- Ties one side of a gearbox to the base wall and the lid of a motion platform, and carries a limit switch.
- Datum: output shaft axis at the gearbox's middle; x outward, y sideways, z up, mm. The gearbox side is at y = 85.
- Gearbox feet, M10: (30, 70) and (-90, 70) on the underside, z = -136; (70, -89) in y, z on the end face, x = 100. Nuts inside need a spanner.
- Keep clear: octagonal shaft boss, 60 from axis to flat; oil plug at x = -155, z = -121.
- Wall, 4 thick, at 70° to the gearbox side. M6 on its outer face at (-213, 140, -91), (-200, 105, -71), (-207, 123, -19), (-200, 105, 33), (-213, 140, 53); 9 mm lead hole at (-199, 103, 51).
- Lid underside, rising 3° outward: M8 at (-170, 70, 76) and (-114, 70, 79), clamped from below by a stay.
- Switch: M4 at x, z = (-150, 61) and (-149, 45).
- Cross spacer: M8 at (-84, 81), 1.2 kN in a crash stop.
- 120 a year.

The cheek has to meet four faces that point four ways, so it is a 4 mm S235 sheet with four flanges: under the gearbox's foot, round its end, under the lid and along the wall. Laser and press brake make it without tooling.

The foot flange reaches 44 mm in from the outside and so takes both foot bolts. Windows of 50 x 23 mm lie over the foot nuts and one of 20 x 40 mm over the end nut, for a spanner. A 20 mm hole leaves the oil plug in reach.

The outline steps round the shaft boss with 2 mm to spare. A small ear carries the cross spacer's screw. The wall flange has M6 press nuts, since nobody can hold nuts behind it once the wall is on; the switch's M4 threads are tapped straight into the sheet. The lid flange has 10 mm holes for M8, so that the lid and the stay can find their place before they clamp it.

The part in CadQuery (millimetres):

```python
"""Switch cheek."""

from math import cos, radians, sin, tan
import cadquery as cq

SIDE_TURN = 60
SHAFT_R, SHAFT_Z = 680, 288
SHEET, BEND = 4, 4
OUTER = SHEET + BEND
RELIEF, RELIEF_DEPTH = 4, 2
CLEAR = {3: 3.4, 4: 4.5, 5: 5.5, 6: 6.6, 8: 9, 10: 11, 12: 13.5}
PRESS_NUT = {6: (8.7, 0.9, 11, 4), 8: (10.5, 1.4, 12.7, 5.5)}  # self-clinching: hole, shank, body, height
WALL_N = 436
WALL_HALF = 238
WALL_Z = 176
WALL_H = 187
WING_TURN = 40
CHEEK_SCREWS = ((126, 21), (163, 41), (144, 93), (163, 145), (126, 165))
GROMMET_S, GROMMET_H, GROMMET_D = 166, 163, 9
LID_Z = WALL_Z + WALL_H
TONGUE_R = 487
TONGUE_END = 584
TONGUE_SLOPE = 3
TONGUE_SCREWS = (510, 566)
TONGUE_SCREW_T = 70
CASE_HALF = 85
CASE_FOOT = 136
CASE_END = 100
CASE_BOSS = 60
FOOT_BOLTS_X, FOOT_BOLT_T, FOOT_THICK = (30, -90), 70, 20
END_BOLTS_Z, END_THICK = (-89, 41), 16
PLUG_AT = (-155, -121)
CHEEK_T = CASE_HALF + SHEET
CHEEK_TOE, CHEEK_BROW = 44, 31
CHEEK_WINDOW, CHEEK_WINDOWS_X = (50, 23), (36, -89)
BROW_HOLE = 10  # M8, coarse: the cheek is clamped between the motor lid and the stay
STOP_SCREWS = ((-84, 104), (-24, 90))
STOP_SPACER_Z = 81
STOP_SPACER_EAR = 10
SWITCH_AT = (-88, 57)
SWITCH_TILT = 4
SWITCH_SCREW = (-62, 8)


def polar(radius, angle):
    return radius * cos(radians(angle)), radius * sin(radians(angle))


def turned(point, angle):
    """A point or a rounded corner, turned about the origin."""
    c, s = polar(1, angle)
    return (point[0] * c - point[1] * s, point[0] * s + point[1] * c, *point[2:])


def both(half):
    """Points on the +y side, and their mirror images in the order that closes an outline."""
    return [*half, *((x, -y, *r) for x, y, *r in reversed(half) if abs(y) > 1e-6)]


def beside(n, u, *radius):
    """In a leg's plan: n out from the centre toward the next side, and u along that side toward the leg."""
    return turned((n, -u, *radius), SIDE_TURN)


def on_wing(s, inset, *radius):
    """In a leg's plan: s along the wall's wing from its corner, and inset behind its face."""
    (x, y), (dx, dy) = beside(WALL_N, WALL_HALF), turned((-inset, -s), SIDE_TURN - WING_TURN)
    return (x + dx, y + dy, *radius)


def setback(angle, radius=OUTER):
    """From a bend's sharp corner to where its radius begins."""
    return radius * tan(radians(angle / 2))


def outline(corners):
    """A polygon of (x, y) and (x, y, radius) corners."""
    points = [c[:2] for c in corners]
    sketch = cq.Sketch().polygon([*points, points[0]])
    for x, y, *radius in corners:
        if radius:
            sketch = sketch.reset().vertices(cq.selectors.NearestToPointSelector((x, y, 0))).fillet(radius[0])
    return sketch.reset()


def drill(plane, points, d, depth):
    """Cutters for round holes, from a plane along its normal."""
    return cq.Workplane(plane).pushPoints(points).circle(d / 2).extrude(depth)


def panel(plane, corners, depth=SHEET):
    """An outline on a plane, extruded along its normal."""
    return cq.Workplane(plane).placeSketch(outline(corners)).extrude(depth)


def fold(plane, start, end, angle, corners=()):
    """A bend to the sheet on plane, at the edge that has the sheet on its left, with the panel of these flat corners folded along."""
    a, b = plane.toWorldCoords(start), plane.toWorldCoords(end)
    section = cq.Plane(a, b - a, (b - a).cross(plane.zDir))
    axis = ((0, OUTER), (-1, OUTER)) if angle > 0 else ((0, -BEND), (1, -BEND))
    bend = cq.Workplane(section).rect((b - a).Length, SHEET, centered=False).revolve(abs(angle), *axis)
    if corners:
        pivot = [section.toWorldCoords(p) for p in axis]
        bend = bend.union(panel(plane, corners).rotate(*pivot, abs(angle)))
    return bend


def shaft_plane(y):
    """Square to a leg's shaft at y: its x is outward, its y up, its normal -y."""
    return cq.Plane.named("XZ", (0, y, 0))


WING = cq.Plane((*on_wing(0, 0), 0), (*turned((0, -1), SIDE_TURN - WING_TURN), 0), (*turned((-1, 0), SIDE_TURN - WING_TURN), 0))
TONGUE = cq.Plane((TONGUE_R, 0, 0), (cos(radians(TONGUE_SLOPE)), 0, sin(radians(TONGUE_SLOPE))), (-sin(radians(TONGUE_SLOPE)), 0, cos(radians(TONGUE_SLOPE))))
TONGUE_POINTS = both([(r - TONGUE_R, TONGUE_SCREW_T) for r in TONGUE_SCREWS])
FOOT_BOLTS = both([(x, FOOT_BOLT_T) for x in FOOT_BOLTS_X])
SWITCH_POINTS = both([SWITCH_SCREW])

face, low, end, waist = shaft_plane(CHEEK_T), -CASE_FOOT + BEND, CASE_END - BEND, CASE_BOSS + 2
wing = cq.Plane(WING.origin - cq.Vector(SHAFT_R, 0, SHAFT_Z - WALL_Z) + WING.zDir * SHEET, WING.xDir, WING.zDir)
turn = 90 - SIDE_TURN + WING_TURN
meet = (CHEEK_T - wing.origin.y) / wing.xDir.y
back, root = wing.origin.x + meet * wing.xDir.x + setback(turn, BEND), meet - setback(turn, BEND)
lid = cq.Plane(TONGUE.origin - cq.Vector(SHAFT_R, 0, SHAFT_Z - LID_Z), TONGUE.xDir, TONGUE.zDir)


def brow(x, down=0):
    dx, dz = turned((x, -OUTER - down), TONGUE_SLOPE)
    return lid.origin.x + dx, lid.origin.z + dz


brow_in, brow_out, heel, toe, tab = 6, TONGUE_END - TONGUE_R - 4, -128, 76, -114
wing_low, wing_high = 11, WALL_H - 13
flange_low, flange_high = wing.origin.z + wing_low, wing.origin.z + wing_high
(spacer_x, _), ear_back, ear_top = STOP_SCREWS[0], brow(brow_out + 3)[0], STOP_SPACER_Z + STOP_SPACER_EAR
ear = [(spacer_x + STOP_SPACER_EAR, 52, 20), (spacer_x + STOP_SPACER_EAR, ear_top, 9), (ear_back, ear_top, 9)]

part = panel(face, [(heel, low), (toe, low), (end, tab), (end, -waist), (-26, -waist, 10), (-waist, -26, 10), (-waist, 24, 10), *ear, brow(brow_out + 3, RELIEF_DEPTH),
                    brow(brow_out, RELIEF_DEPTH), brow(brow_out), brow(brow_in), brow(brow_in, 5), (back, flange_high), (back, flange_low), (back + RELIEF_DEPTH, flange_low),
                    (back + RELIEF_DEPTH, low - 7), (heel - RELIEF, low - 7), (heel - RELIEF, low + RELIEF_DEPTH), (heel, low + RELIEF_DEPTH)])
windows = (
    cq.Workplane(face)
    .pushPoints([(x, -CASE_FOOT + FOOT_THICK + CHEEK_WINDOW[1] / 2 - 1) for x in CHEEK_WINDOWS_X])
    .rect(*CHEEK_WINDOW)
    .extrude(SHEET)
    .edges("|Y")
    .fillet(2)
)
end_window = (
    cq.Workplane(face)
    .center(CASE_END - END_THICK - 9, END_BOLTS_Z[0] - 2)
    .rect(20, 40)
    .extrude(SHEET)
    .edges("|Y")
    .fillet(2)
)
part = part.cut(windows).cut(end_window)
part = part.cut(drill(face, [PLUG_AT], 20, SHEET))
part = part.cut(drill(face, [(spacer_x, STOP_SPACER_Z)], CLEAR[8], SHEET))
part = part.cut(drill(face, [(SWITCH_AT[0] + x, SWITCH_AT[1] + y) for x, y in (turned(p, SWITCH_TILT) for p in SWITCH_POINTS)], 4, SHEET))

lip = CHEEK_TOE - OUTER
part = part.union(fold(face, (heel, low), (toe, low), 90, [(heel, low), (heel, low - lip, 4), (toe, low - lip, 4), (toe, low)]))
part = part.union(fold(face, (end, tab), (end, -waist), 90, [(end, tab), (end + lip, tab, 4), (end + lip, -waist, 4), (end, -waist)]))
part = part.union(fold(face, brow(brow_out), brow(brow_in), 90, [brow(brow_in), brow(brow_out), brow(brow_out, OUTER - CHEEK_BROW), brow(brow_in, OUTER - CHEEK_BROW)]))
part = part.union(fold(face, (back, flange_high), (back, flange_low), -turn))
part = part.union(panel(wing, [(root, wing_low), (root, wing_high), (116, wing_high, 4), (116, 157, 4), (134, 143, 4), (134, 44, 4), (116, 29, 4), (116, wing_low, 4)]))

part = part.cut(drill(wing, CHEEK_SCREWS, PRESS_NUT[6][0], SHEET))
part = part.cut(drill(lid, TONGUE_POINTS, BROW_HOLE, -SHEET))
part = part.cut(drill(cq.Plane.named("XY", (0, 0, -CASE_FOOT)), FOOT_BOLTS, CLEAR[10], -SHEET))
part = part.cut(drill(cq.Plane.named("YZ", (CASE_END, 0, 0)), [(FOOT_BOLT_T, END_BOLTS_Z[0])], CLEAR[10], SHEET))
part = part.cut(drill(wing, [(GROMMET_S, GROMMET_H)], GROMMET_D, SHEET))

result = part
```
